Chips and coolant can fall between the open jaws of a gripper and get at its levers. A cover has to close that opening, a round hole 17 mm across in the roof of the jaw slot. A slit for the levers, 7.2 mm wide and 63 mm long, runs through the hole along the slot. The jaws always cover its ends, and the cover has to close what shows between them. Sizes are from the middle of the slot, heights from the gripper's underside.

- The seat for the cover is the floor of a pocket 33.5 mm long, at height 11.1 mm, facing down. The slot is 17 mm wide, and the seat's corners are left by a 6 mm cutter.
- The jaws run below, with their tops at 9.5 mm. When open, their inner ends are 14.8 mm from the middle.
- The levers pass through the seat's level no nearer than 18.3 mm from the middle, and swing above the cover down to 11.6 mm.
- M2 threads are at (12, 5.6) and (-12, -5.6).
- It carries no load. 500 a year.

There is 1.6 mm between the seat and the jaws. A flat sheet 1.2 mm thick leaves 0.4 mm, enough for jaws that are guided closely. Stainless 304 stands the coolant without a coating, and a laser cuts this outline with no tool to pay for.

The cover is 33 mm long, which leaves 0.25 mm of play at each end of the pocket, so it ends at 16.5 mm from the middle. That overlaps the open jaws by 1.7 mm, which closes the gap between them, and stays 1.8 mm clear of the levers. The width is 16.5 mm, with 0.25 mm of play to each slot wall. Where the round hole reaches the walls, that play leaves two open slivers, 4 mm long and up to 0.25 mm wide. All but the finest chips stay out, but coolant can seep through there and over the jaws. The slivers show between the open jaws, so there the cover as drawn misses its need: once it is screwed on, both must be filled with silicone sealant, wiped flush with the sheet. The 0.4 mm over the jaws has to stay open for them to run, so some coolant can still get in that way. The corners have a radius of 3.1 mm to suit the cutter's.

The two screws are countersunk, because any head below the sheet would meet the jaws. The holes are drilled and countersunk in a jig after cutting.

CAD program (build123d, mm):

```python
"""Slot cover, drawn upside down: z = 0 lies against the seat and z runs down toward the jaws, so y is reversed from the brief's."""

from build123d import *

SHEET = 1.2  # thickness
M2_CLEAR = 2.8
M2_HEAD = 4.5
COVER_L = 33
COVER_W = 16.5
COVER_R = 3.1
COVER_SCREWS = [(12, 5.6), (-12, -5.6)]


def cover_outline():
    with BuildSketch() as outline:
        RectangleRounded(COVER_L, COVER_W, COVER_R)
    return outline.sketch


outline = cover_outline()
screws = [(x, -y) for x, y in COVER_SCREWS]

with BuildPart() as plate:
    extrude(outline, SHEET)
    with Locations(*[(x, y, SHEET) for x, y in screws]):
        CounterSinkHole(M2_CLEAR / 2, M2_HEAD / 2, SHEET, 90)

result = plate.part
```
